A 24 mm conduit with welding current and gas runs up the outside of a robot arm. At four places this part holds its saddle clamp off the surface.

Datum: the mounting surface, directly under the conduit's axis.

- The saddle's flat feet are 1.5 mm thick, and cover 54 mm across the conduit and 18 mm along it. They sit 22 mm above the surface.
- Two M4 x 8 screws hold the saddle, 21 mm to each side of the axis. They go in from outside, when the back can no longer be reached.
- The surface offers two M4 threads, 49 mm to one side of the axis and 8 mm either way along it. A straight driver must reach these screws.
- In a hard stop the conduit pulls away from the surface with up to 60 N.
- Spatter and dust; 2,000 pieces a year.

The fixing screws lie beside the saddle and 22 mm below it, which suggests a Z of sheet. I cut it by laser from 3 mm S235, bend it twice and powder coat it.

The upper flange is 30 mm wide and carries the whole saddle. The foot turns outward, away from the conduit, so a driver comes straight down on its two 4.5 mm holes. The screw heads clear the bend by more than 5 mm.

The saddle's screws need threads that stay put, so the flange has two 5.4 mm holes for M4 clinch nuts. The screw tips end 15.5 mm above the surface.

The foot is weakest across its two holes, where 21 mm of width remains. There 60 N at 49 mm gives 2,940 / (21 × 3² / 6) = 93 MPa, well under the steel's 235 MPa. Both bends have a 3 mm inside radius, equal to the thickness.

The model, in FreeCAD:

```python
"""Conduit stay."""

import FreeCAD as App
import Part
from FreeCAD import Vector

CLEARANCE = {3: 3.4, 4: 4.5, 5: 5.5, 6: 6.6, 8: 9, 10: 11, 12: 13.5, 16: 18}
CLINCH_D = 5.4  # hole for an M4 self-clinching nut
STAY_T = 3
STAY_W = 30
STAY_H = 22
STAY_TOP = 68
STAY_FOOT = 23
SADDLE_SCREWS = 42
STAY_SCREWS = [(STAY_TOP / 2 + 15, side * 8, STAY_T) for side in (-1, 1)]


def round_bends(shape, corners, radius):
    """Fillet the edges along Y that pass through the corners (x, z)."""
    spots = [Vector(cx, 0, cz) for cx, cz in corners]
    edges = [e for e in shape.Edges if any(e.CenterOfMass.distanceToPoint(p) < 0.001 for p in spots)]
    return shape.makeFillet(radius, edges)


def hole(position, diameter):
    """A cutter down through the sheet from a point on its top face."""
    return Part.makeCylinder(diameter / 2, STAY_T + 2, Vector(*position) + Vector(0, 0, 1), Vector(0, 0, -1))


t, x = STAY_T, STAY_TOP / 2
section = [(-x, STAY_H), (-x, STAY_H - t), (x, STAY_H - t), (x, 0), (x + STAY_FOOT, 0), (x + STAY_FOOT, t), (x + t, t), (x + t, STAY_H)]
points = [Vector(px, -STAY_W / 2, pz) for px, pz in section]
part = Part.Face(Part.makePolygon(points + points[:1])).extrude(Vector(0, STAY_W, 0))
part = round_bends(part, [(x, STAY_H - t), (x + t, t)], t)
part = round_bends(part, [(x, 0), (x + t, STAY_H)], 2 * t)

holes = [hole(p, CLEARANCE[4]) for p in STAY_SCREWS]
holes += [hole((side * SADDLE_SCREWS / 2, 0, STAY_H), CLINCH_D) for side in (-1, 1)]

result = part.cut(holes)
Part.show(result)
```
